Two arms of a door closer meet at this pivot. The lower arm is 5 mm steel with a 5.3 mm hole, and the pin must be fixed to it for good, with a 1 mm thick M5 washer on the arm's underside.

Measured up from the arm's top face, a nylon spacer fills the first 5 mm (bore 10.2 mm, outside 16 mm). Above it turns the other arm's steel eye, bore 10.3 mm, 9.6 mm wide and 14.3 mm outside, which must stay on and turn freely. The eye loads the pin sideways with up to 820 N, centred 10 mm above the arm. Expect 500,000 swings, greased once at assembly. 100,000 pins a year.

The side load acts 10 mm above the arm, so the pin sees 8.2 N m where it meets it. A straight 5.3 mm pin would be stressed to about 560 MPa. A 10 mm journal brings that down to 84 MPa, and its shoulder sits flat on the arm and takes the tilt. The tail then works mainly in tension: 8.2 N m over the shoulder's 5 mm radius is 1.6 kN, or 74 MPa.

The journal is 15 mm long. Spacer and eye fill 14.6 mm, which leaves 0.4 mm of play. A 14 mm head keeps the eye on.

The tail fills the arm's hole, passes the washer and is peened to 6.5 mm over it. The shape has only outward steps, which suits cold heading from C10C wire, a steel soft enough to peen. It is zinc plated.

The part in OpenSCAD (millimetres):

```openscad
// Elbow pin. Its shoulder lies on z = 0, the arm's top face, and +z runs down
// through the arm, so the head is at -z; the tail is drawn peened.

$fn = 96;

ARM_T = 5;
TAIL_D = 5.3;
PEEN_D = 6.5;
PEEN_H = 1.4;
WASHER_T = 1;
PIVOT_D = 10;
PIVOT_HEAD_D = 14;
PIVOT_HEAD_T = 2.5;
SPACER_T = 5;
SHOE_GAP = 10;
EDGE_R = 1;

grip = ARM_T + WASHER_T;
journal = SPACER_T + SHOE_GAP;

// Quarter circle about c, counterclockwise from angle a
function quarter(c, r, a) =
    [for (i = [0 : $fn / 4]) c + r * [cos(a + i * 360 / $fn), sin(a + i * 360 / $fn)]];

module pin() {
    head_z = -journal - PIVOT_HEAD_T;
    tail_z = grip + PEEN_H;

    rotate_extrude()
        polygon(concat(
            [[0, head_z]],
            quarter([PIVOT_HEAD_D / 2 - EDGE_R, head_z + EDGE_R], EDGE_R, -90),
            [
                [PIVOT_HEAD_D / 2, -journal],
                [PIVOT_D / 2, -journal],
                [PIVOT_D / 2, 0],
                [TAIL_D / 2, 0],
                [TAIL_D / 2, grip],
                [PEEN_D / 2, grip]
            ],
            quarter([PEEN_D / 2 - EDGE_R, tail_z - EDGE_R], EDGE_R, 0),
            [[0, tail_z]]
        ));
}

pin();
```
